In the hip and knee drives of our walking legs, a ball screw turns inside an aluminium push tube, which its nut moves along. The screw's free end needs something that keeps it central in the tube, so that side loads don't reach the nut. It also has to stop the nut from leaving.

Datum is the screw's shoulder, where 12 mm steps down to a tip of 8 mm, 8.1 mm long. Beyond the tip a 15 mm washer is screwed on. The tube's bore is 21 mm. A rubber ring on the nut, 12.5 mm inside and 20 mm outside, lands on your piece from the shoulder side with up to 1,580 N. Allow 10 N of side load, 44 mm/s of sliding and 1,330 rpm. It runs without lubrication. Four a year.

It slides on aluminium, turns on steel and gets no grease, so I turn it from acetal. The outside is 20.8 mm, which leaves 0.1 mm all round in the tube and still backs nearly the whole 20 mm rubber ring. The bore is 8.1 mm on the 8 mm tip.

It is 8 mm long, 0.1 mm less than the tip, so that the washer tightens against the screw and not on the plastic, and the bush stays free to turn. Both outer edges are broken by 0.5 mm to slide without scraping.

At the stop the nut's push goes through the bush into the washer. Their contact ring, 8.1 to 15 mm, is 125 mm²: 1,580 / 125 = 13 MPa, which acetal stands. The side load presses on the bore with only 10 / (8 x 8) = 0.16 MPa. At 1,330 rpm the 8 mm tip rubs at 0.56 m/s, and 0.16 x 0.56 = 0.09 MPa m/s. Dry acetal stands about 0.1 in steady running, so the bore holds, but with little to spare: check it for wear when the drive is open.

The part in build123d (millimetres):

```python
"""Guide bush. Runs on the screw's tip and in the push tube's bore: it takes side loads off the ball nut, and ends the stroke outward.
Z is the screw's axis: the screw's shoulder is at z = -145, and its tip points down from there."""

from build123d import *

LEAD_IN = 0.3
FINE = 1
SCREW_END = -145
TIP_D = 8
GUIDE_L = 8
GUIDE_PLAY = 0.1
GUIDE_SKIRT = {"hip": 0, "knee": 0, "ankle": 19}  # shortens the stroke
BUFFER_BORE = 12.5
NUT_NOSE_D = 22


def spun(points):
    """A half section (r, z), ready to revolve about Z."""
    with BuildSketch(Plane.XZ) as section:
        Polygon(*points, align=None)
    return section.sketch


def ring(bore, outside, z0, z1, edge=LEAD_IN):
    """The half section of a plain ring with its outer edges broken."""
    r, R = bore / 2, outside / 2
    return [(r, z0), (R - edge, z0), (R, z0 + edge), (R, z1 - edge), (R - edge, z1), (r, z1)]


def guide_bush_profile(skirt):
    bore, outside, wide = (TIP_D + GUIDE_PLAY) / 2, (NUT_NOSE_D - FINE) / 2 - GUIDE_PLAY, BUFFER_BORE / 2
    profile = ring(2 * bore, 2 * outside, SCREW_END - GUIDE_L, SCREW_END + skirt, 0.5)
    return [*profile[:-1], (wide, SCREW_END + skirt), (wide, SCREW_END), (bore, SCREW_END)] if skirt else profile


joint = "hip"
points = guide_bush_profile(GUIDE_SKIRT[joint])

with BuildPart() as part:
    revolve(spun(points), Axis.Z)

result = part.part
```
